- Holds an inductive sensor under the turning skirt of a robot's base. The sensor tells the controller which zone the arm is in.
- Datum: x and y from the turning axis, z from the floor.
- It stands on a milled pad at z 210, from x 290 to 400 and y −221 to −90. Four M8 threads lie at x 322 and 348, y −203 and −106.
- The sensor weighs 140 g and bolts to a face at x 264 that looks toward the axis. It stands out 34 mm from that face and is 44 mm wide, centred on its screws. Its two M5 screws are at y −166 and −136, z 266.
- The sensor senses at up to 8 mm and then sits 4 mm under the skirt.
- The skirt has a radius of 286 mm from z 280 up. A stop dog under it sweeps round out to radius 262, down to z 250. Other turning parts pass overhead, so stay below z 301.
- A cable gland 17 mm wide stands at x 273, y −100.
- Weld spatter and knocks from maintenance staff; 300 a year.

The sensor weighs next to nothing, so knocks and vibration set the sizes. A sand casting in ductile iron gives foot, wall and ribs in one piece, and 300 a year pays for the pattern.

The foot is 13 mm thick, with its underside milled to z 210. A wall 50 mm deep rises from it to z 300, just under the passing parts. A core hollows the wall from one side and leaves 12 mm at the back. It also forms the sensor's seat, which gives the M5 threads 12 mm of metal.

That seat is turned 30° to face the axis squarely, and has 3 mm of stock, milled off at 299 mm from the axis. Left as cast and looking along x at x 264, it would not do. The sensor's reach of 8 mm counts for a target that covers its whole face. There the middle of the face would lie at radius 289.5, 3.5 mm outside the skirt, which would cover little more than a third of it. The sensor's inner edge would also clear the dog by only about 2 mm, which casting errors can use up. On the turned seat the skirt covers 21 of the sensor's 34 mm, its middle included, and the dog clears it by 3 mm. The sensor's reach at that cover is still to be tried, before the pattern is made.

The wall's end turns with the seat, or its corner would stand up to 5 mm in front of the milled face. The pocket's end turns too, and leaves 12 mm of metal there. This takes the sensor's face and screws off the places that the brief gives. The designer who places the sensor is asked to move it and its lead to suit: the screws go to x 251.4, y −162.5 and x 266.4, y −136.5, still at z 266.

Two 15 mm ribs brace the wall on the other side. They stand outside the pair of M8 screws there, so a key reaches both heads. The foot starts at x 290 and clears the gland.

The part in CadQuery (millimetres):

```python
"""Sensor bracket."""

import math
import cadquery as cq

DRAFT = 1  # degrees, on the walls that a pattern moulds; walls without it are formed by cores
SPOT = 1.6  # depth of a spot face
M5_CORE, M8_CLEAR, M8_COUNTERBORE = 4.2, 9, 15

BOX_TOP = 210
BRACKET_BOLTS = [(x, y) for x in (322, 348) for y in (-203, -106)]
BRACKET_WALL, BRACKET_TOP, BRACKET_FOOT, BRACKET_PARTING = (-176, -126), 300, 223, BOX_TOP + 3
BRACKET_END = 394
SENSOR_SCREWS = (-15, 15)  # across the seat, from its middle
SENSOR_LEVEL = 266
SEAT_TURN, SEAT_REACH = 30, 299  # the sensor's seat faces the axis at this angle, and is milled so far from it


def outline(points, corner):
    return cq.Sketch().polygon([*points, points[0]]).vertices().fillet(corner)


def oblong(us, vs, corner):
    return outline([(us[0], vs[0]), (us[1], vs[0]), (us[1], vs[1]), (us[0], vs[1])], corner)


def toward_axis(solid):
    """Turns a solid built along x square to the seat."""
    return solid.rotate((0, 0, 0), (0, 0, 1), -SEAT_TURN)


def skewed(reach, end, ys, corner):
    """A plan that begins at a line parallel to the seat, so far from the axis, and runs to x = end."""
    turn = math.radians(SEAT_TURN)
    near = [(reach + y * math.sin(turn)) / math.cos(turn) for y in ys]
    return outline([(near[0], ys[0]), (end, ys[0]), (end, ys[1]), (near[1], ys[1])], corner)


def sensor_bracket_casting():
    """It is parted under the wall, whose pocket and sensor seat are formed by a core."""
    parting = cq.Workplane("XY", origin=(0, 0, BRACKET_PARTING))
    foot = oblong((290, BRACKET_END), (-220, -92), 5)
    bracket = parting.placeSketch(foot).extrude(BRACKET_FOOT - BRACKET_PARTING, taper=DRAFT)
    bracket = bracket.union(parting.placeSketch(foot).extrude(BOX_TOP - BRACKET_PARTING, combine=False, taper=DRAFT))

    wall = (
        parting.placeSketch(skewed(SEAT_REACH + 1, BRACKET_END, BRACKET_WALL, 5))
        .extrude(BRACKET_TOP - BRACKET_PARTING, combine=False, taper=DRAFT)
        .faces(">Z").edges().fillet(3)
    )
    seat = (
        cq.Workplane("YZ", origin=(SEAT_REACH, 0, 0))
        .placeSketch(oblong((SENSOR_SCREWS[0] - 6, SENSOR_SCREWS[1] + 6), (BRACKET_FOOT - 4, SENSOR_LEVEL + 10), 3))
        .extrude(6)
    )
    pocket = (
        cq.Workplane("XY", origin=(0, 0, BRACKET_FOOT + 2))
        .placeSketch(skewed(SEAT_REACH + 12, BRACKET_END - 12, (BRACKET_WALL[0] + 12, BRACKET_WALL[1] + 10), 6))
        .extrude(BRACKET_TOP - 12 - (BRACKET_FOOT + 2))
        .faces("|Z").edges().fillet(3)
    )
    bracket = bracket.union(wall).union(toward_axis(seat)).cut(pocket)

    rib = (
        cq.Workplane("XY", origin=(0, -194, BRACKET_FOOT - 2))
        .rect(15, 48)
        .extrude(BRACKET_TOP - 4 - (BRACKET_FOOT - 2), taper=DRAFT)
    )
    slope = (
        cq.Workplane("YZ")
        .polyline([(-220, BRACKET_FOOT + 3), (-220, BRACKET_TOP), (-176, BRACKET_TOP)])
        .close()
        .extrude(8, both=True)
    )
    rib = rib.cut(slope)
    for x in (300, 373):
        bracket = bracket.union(rib.translate((x, 0, 0)))
    return bracket


bracket = (
    sensor_bracket_casting()
    .copyWorkplane(cq.Workplane("XY", origin=(0, 0, BRACKET_FOOT)))
    .pushPoints(BRACKET_BOLTS)
    .cboreHole(M8_CLEAR, M8_COUNTERBORE, SPOT)
)

# M5, tapped 12 deep
for y in SENSOR_SCREWS:
    screw = (
        cq.Workplane("XY", origin=(SEAT_REACH, y, SENSOR_LEVEL))
        .polyline([(-1, 0), (-1, 2.5), (12, 2.5), (12, M5_CORE / 2), (14, M5_CORE / 2), (14 + 0.3 * M5_CORE, 0)])
        .close()
        .revolve(360, (0, 0), (1, 0))
    )
    bracket = bracket.cut(toward_axis(screw))

result = bracket
```
